Rear cap of a stepper motor, carrying its rear bearing. Depths run rearward from the stator's end face; +y is the cable side.
- Stator 110 mm square, corners cut at 35.5 mm, bore 68.3 H6; the bearing must be concentric with it.
- Bearing 47 × 14 mm, sliding, from 2 mm depth; washer and shim fill 2 mm behind it. Loads: 150 N axial, 250 N radial.
- Four M6 screws, radius 55 mm, 60° from +x and every 90°, reaching 18.5 mm.
- Pin 3 mm at (51, −20.5), 5 mm deep.
- Coil ends: a twelve-sided frame, from radius 36 mm out to 49.2 mm at its flats, one of them toward each M6 screw, and 50.1 mm at its corners, 9.9 mm deep; the wires behind it start at radius 37.9 mm and reach 16.4 mm. Earth lug at (−46, −28).
- Power cores, already wired, leave upward at 12.5 mm in an 8 mm grommet. Hood screws: M3, x ±13.5, depths 3.5 and 13.5 mm.
- Encoder seat at 21 mm: pilot 29.9 mm, peg 3.2 mm at (0, 41), six M3 at radius 33.5 mm, from +x every 60°.
- 5,000 yearly.

The room for the coil ends, the bosses and the cut corners are too much shape to mill 5,000 times, so the cap is die-cast in A380 and only its end faces, fits and holes are machined.

Concentricity comes first. A ring of Ø68.27 mm stands 2.4 mm into the stator's bore, and the bearing's seat is 47 H7. Both open toward the stator, so they can be turned from the same side and held true within 0.025 mm. The seat's floor lies at 18 mm, behind bearing, washer and shim.

The winding room is 17 mm deep and leaves a 4 mm rear wall. That is too thin for the encoder's screws, so six 7 mm bosses thicken it to 10.5 mm and take 6.5 mm of thread. The M6 screws get 18.5 mm of thread, three diameters, which suits aluminium.

The cable's notch is open toward the stator, so the cap slides on past cores that are already wired.

The part in CadQuery (millimetres):

```python
"""Rear cap. z = 0 is the stator's end face and +z points into the stator, so depths run along -z.

The places of stack, rotor, bearings, washer and shim are counted from the motor's mounting face, at z = 169.
"""

from math import cos, radians, sin, sqrt, tan
import cadquery as cq

FRAME = 110
FRONT_L, STACK_L, REAR_L = 23, 146, 21
RELIEF = 35.5
RELIEF_R = 9
LOBE_R = 5
TIE_R = 55
TIE_ANGLE = 60
TIE_D = 6
STACK_FRONT = -FRONT_L
STACK_REAR = STACK_FRONT - STACK_L
STOCK = 0.6  # on turned faces
DRAFT_OUT, DRAFT_IN, DRAFT_PIN = 1, 3, 2
RIBS = 6
BEARING_D = 47
BEARING_W = 14
FRONT_BEARING_Z = -7
ROOM_AT, ROOM_DIAGONAL = 49.8, 51  # the winding room's walls at the tie screws and at the reliefs
HUB_R, HUB_END = 26.8, 1.5
RING_L, RING_IN, RING_PLAY = 2.4, 31.5, 0.03  # the ring that centres a cap in the stator's bore
BAY_AT, BAY_TO = 50.3, 32.5
REAR_WALL, PILOT_D = 4, 30
WAVE_T, END_FLOAT = 0.5, 0.3  # a push on the shaft flattens the wave washer before rotor or code disc can touch
SHIM_T = 1.2
WAVE_H = WAVE_T + END_FLOAT
BOSS_R, BOSS_D, BOSS_Z, BOSS_TAP = 33.5, 7, -10.5, 6.5
PIN_AT, PIN_D, PIN_L = (51, -20.5), 3, 10  # a spring pin ISO 8752 clocks each cap on the stack and bonds it to earth
LEAD = 0.5  # lead-in chamfers
BORE = 68.3
STACKS = 3
CORE_L = 21
MAGNET_L = 4
SHOULDER_L = 6
SPACER_L = 4
PACK_ROOM = 2  # between spacer and rear bearing, so that the cores' length doesn't move the bearing
SEAT_FRONT = FRONT_BEARING_Z - BEARING_W
ROTOR_FRONT = SEAT_FRONT - SHOULDER_L
ROTOR_REAR = ROTOR_FRONT - STACKS * (2 * CORE_L + MAGNET_L)
REAR_BEARING_Z = ROTOR_REAR - SPACER_L - PACK_ROOM
WASHER_Z = REAR_BEARING_Z - BEARING_W
SHIM_Z = WASHER_Z - WAVE_H - SHIM_T
PEG_AT = (0, 41)
PEG_L = 2
PEG_HOLE = 3.3
HOOD_SCREW_X = 13.5
HOOD_SCREW_Y = (3.5, 13.5)
OUTLET_D = 8
OUTLET_AT = 12.5


def polar(r, angle):
    return r * cos(radians(angle)), r * sin(radians(angle))


def turned(point, angle):
    """A point (x, y, ...) turned about the axis."""
    c, s = polar(1, angle)
    return point[0] * c - point[1] * s, point[0] * s + point[1] * c, *point[2:]


def lean(depth, angle):
    return depth * tan(radians(angle))


def outline(corners, plane=cq.Plane.XY()):
    """A closed wire from corners (x, y) or (x, y, radius), pending on its workplane."""
    face = cq.Face.makeFromWires(cq.Wire.makePolygon([cq.Vector(*c[:2]) for c in corners], close=True))
    for radius in sorted({c[2] for c in corners if len(c) > 2}):
        spots = [cq.Vector(*c[:2]) for c in corners if c[2:] == (radius,)]
        face = face.fillet2D(radius, [v for v in face.Vertices() if any((v.Center() - s).Length < 1e-6 for s in spots)])
    return cq.Workplane(plane).add(face.outerWire().moved(cq.Location(plane))).toPending()


def section(corners):
    """Half a section (r, z), revolved about z."""
    return outline(corners, cq.Plane.XZ()).revolve(360, (0, 0, 0), (0, 1, 0))


def drafted(sketch, depth, draft):
    """The outline drawn so deep along z, narrowing with the draft."""
    wire = sketch.val()
    end = wire.offset2D(-lean(abs(depth), draft), "intersection")[0].translate(cq.Vector(0, 0, depth))
    return cq.Workplane(obj=cq.Solid.makeLoft([wire, end]))


def body_corners():
    """The square frame with its four corners relieved."""
    a = FRAME / 2
    side = [(a, RELIEF, LOBE_R), (RELIEF, RELIEF, RELIEF_R), (RELIEF, a, LOBE_R)]
    return [turned(c, 90 * k) for k in range(4) for c in side]


TIES = [polar(TIE_R, TIE_ANGLE + 90 * k) for k in range(4)]
BOSSES = [polar(BOSS_R, 360 / RIBS * k) for k in range(RIBS)]
RING_R = (BORE - RING_PLAY) / 2
SEAT_R = BEARING_D / 2 + 0.01
HOOD_PLANE = cq.Plane((0, FRAME / 2 - lean(STOCK, DRAFT_OUT), 0), (1, 0, 0), (0, cos(radians(DRAFT_OUT)), -sin(radians(DRAFT_OUT))))
HOOD_SCREWS = [(side * HOOD_SCREW_X, y) for y in HOOD_SCREW_Y for side in (-1, 1)]


def winding_room(z):
    """The mouth of a cap: room for the coil ends, widened into each lobe that has no tie screw."""
    c, s = polar(1, TIE_ANGLE)
    across = ROOM_DIAGONAL * sqrt(2)
    bend = (ROOM_AT - across * c) / (s - c)
    quarter = [(BAY_AT, (BAY_AT * s - ROOM_AT) / c, 8), (BAY_AT, BAY_TO, 4.5), (across - BAY_TO, BAY_TO, 2), (across - bend, bend, 8)]
    return outline([turned(corner, 90 * k) for k in range(4) for corner in quarter], cq.Plane.XY((0, 0, z)))


RING_OFF, RING_UNDER = RING_R + 3, 0.2  # the ring's shoulder stays clear of the teeth
REAR_RING = [(RING_R - LEAD, RING_L), (RING_R, RING_L - LEAD), (RING_R, -RING_UNDER), (RING_OFF, -RING_UNDER), (RING_OFF + LEAD, 0)]
REAR_FLOOR = SHIM_Z - STACK_REAR
REAR_SEAT = [(SEAT_R + LEAD, -HUB_END), (SEAT_R, -HUB_END - LEAD), (SEAT_R, REAR_FLOOR), (PILOT_D / 2, REAR_FLOOR), (PILOT_D / 2, -REAR_L)]
FACED_HUB = HUB_R + 1


def outlet_core():
    """Forms the notch for the power cable's cores, so that the cap slides on past them."""
    r = OUTLET_D / 2
    mouth = r + lean(OUTLET_AT, DRAFT_PIN)
    corners = [(-mouth, -STOCK), (mouth, -STOCK), (r, OUTLET_AT + r, r - 0.2), (-r, OUTLET_AT + r, r - 0.2)]
    return outline(corners, HOOD_PLANE).extrude(8, both=True)


def cast_rear_cap():
    """The rear cap's casting, parted at the face that meets the stack (z = 0), with hub and tie lobes still solid."""
    end, floor = -REAR_L - STOCK, REAR_WALL - REAR_L
    slope = lean(RING_L - floor, DRAFT_PIN)
    body = drafted(outline(body_corners(), cq.Plane.XY((0, 0, STOCK))), end - STOCK, DRAFT_OUT)
    room = drafted(winding_room(STOCK), floor - STOCK, DRAFT_PIN).faces("<Z").edges().fillet(1)
    cap = body.cut(room)

    # Centring ring and bearing hub, tied by six bosses that take the encoder's screws
    cap = cap.union(section([(RING_R + 4, floor), (RING_R + STOCK + slope, floor, 1), (RING_R + STOCK, RING_L + STOCK), (RING_IN, RING_L + STOCK), (RING_IN - slope, floor, 1),
                             (HUB_R + slope, floor, 1), (HUB_R, STOCK - HUB_END), (0, STOCK - HUB_END), (0, end), (RING_R + 4, end)]))
    web = 3
    neck = BOSS_R - sqrt((BOSS_D / 2) ** 2 - (web / 2) ** 2)
    boss = (
        cq.Workplane("XY", origin=(0, 0, floor))
        .moveTo(HUB_R - 1, -web / 2)
        .lineTo(neck, -web / 2)
        .threePointArc((BOSS_R + BOSS_D / 2, 0), (neck, web / 2))
        .lineTo(HUB_R - 1, web / 2)
        .close()
        .extrude(BOSS_Z - floor, taper=DRAFT_IN)
    )
    for k in range(RIBS):
        cap = cap.union(boss.rotate((0, 0, 0), (0, 0, 1), 360 / RIBS * k))
    return cap.cut(outlet_core())


out = FRAME
cap = cast_rear_cap()
cap = cap.cut(section([*REAR_RING, (out, 0), (out, 9), (0, 9), (0, -REAR_L), *REAR_SEAT[::-1], (FACED_HUB, -HUB_END), (FACED_HUB, RING_L)]))
cap = cap.cut(cq.Workplane("XY", origin=(0, 0, -REAR_L)).circle(out).extrude(-5))
cap = (
    cap.copyWorkplane(cq.Workplane("XY"))
    .pushPoints(TIES)
    .hole(TIE_D)
    .pushPoints([PIN_AT])
    .hole(PIN_D, PIN_L / 2)
)
cap = (
    cap.copyWorkplane(cq.Workplane("XY", origin=(0, 0, -REAR_L)))
    .pushPoints(BOSSES)
    .circle(3 / 2)
    .cutBlind(BOSS_TAP)
    .pushPoints(BOSSES)
    .circle(2.5 / 2)
    .cutBlind(BOSS_TAP + 1.5)
    .pushPoints([PEG_AT])
    .circle(PEG_HOLE / 2)
    .cutBlind(PEG_L + 0.3)
)
cap = cap.copyWorkplane(cq.Workplane(HOOD_PLANE).workplane(offset=1)).pushPoints(HOOD_SCREWS).hole(3, 11)

result = cap
```
